- Plain bearing at one end of a slider that runs along a stainless tube; it also houses the slider's wiper.
- Datum: the end face of the slider's magnet stack. 9.25 mm outward from it stands a flat spacer bored 29 mm, and the ring fills that gap: the slider's two ends share just 0.05 mm of end play.
- The tube is 27.8 mm outside, ground. The housing around the bearing is bored 34.1 mm.
- Wiper: rubber ring, 31.2 mm outside when free, 2.5 mm wide, at the outer end.
- Radial load 78 N at up to 400 mm/s, and 168 N when stalled. Axial load from the magnets up to 440 N.
- Greased, dusty outside, 0 to 50 °C.
- 6,000 a year.

Acetal runs well on greased steel and needs no hardened track. I turn the ring from tube, with bore, wiper seat and outside in one chucking, so that they share one axis.

The bore is 27.95 mm, 0.15 mm over the tube. Cooling from 20 to 0 °C closes it by about 0.05 mm, so it still runs free. The outside is 34.05 mm, an easy fit in the housing.

The ring is 9.25 mm long. The wiper's seat, 31 mm in diameter and 2.8 mm deep, takes the outer end and squeezes the rubber slightly. After chamfers 5.85 mm of running length is left: 78 N gives 0.5 MPa and 168 N gives 1 MPa. The narrow outer rim carries the axial push, at 440 N / 94 mm² = 4.7 MPa.

CAD program (CadQuery, mm):

```python
"""Slider wear ring. Plain bearing of the slider, with the wiper's seat in its outer end."""

import cadquery as cq

EDGE = 0.3  # broken edge
TUBE_D = 27.8
MAGNETS = 4
MAGNET_T = 7
YOKE_T = 2.5
POLE_PITCH = MAGNET_T + YOKE_T
STACK_L = MAGNETS * POLE_PITCH + YOKE_T
OUTER_D = 34
CARTRIDGE_L = 59  # the stack between its two wear rings
BEARING_D, BEARING_BORE = OUTER_D + 0.05, TUBE_D + 0.15  # runs free from -10 to 60 C
BEARING_L = (CARTRIDGE_L - STACK_L) / 2
WIPER_SEAT_D, WIPER_SEAT_W = 31, 2.8


def seat_corner(edge):
    """Whether this circular edge is the inner corner at the foot of the wiper's seat."""
    return abs(2 * edge.radius() - WIPER_SEAT_D) < 1e-4 and edge.Center().z < BEARING_L - 1e-4


bearing = (
    cq.Workplane("XY")
    .circle(BEARING_D / 2)
    .extrude(BEARING_L)
    .faces(">Z")
    .workplane()
    .cboreHole(BEARING_BORE, WIPER_SEAT_D, WIPER_SEAT_W)
    .edges("%CIRCLE")
    .filter(lambda e: not seat_corner(e))
    .chamfer(EDGE)
)

result = bearing
```
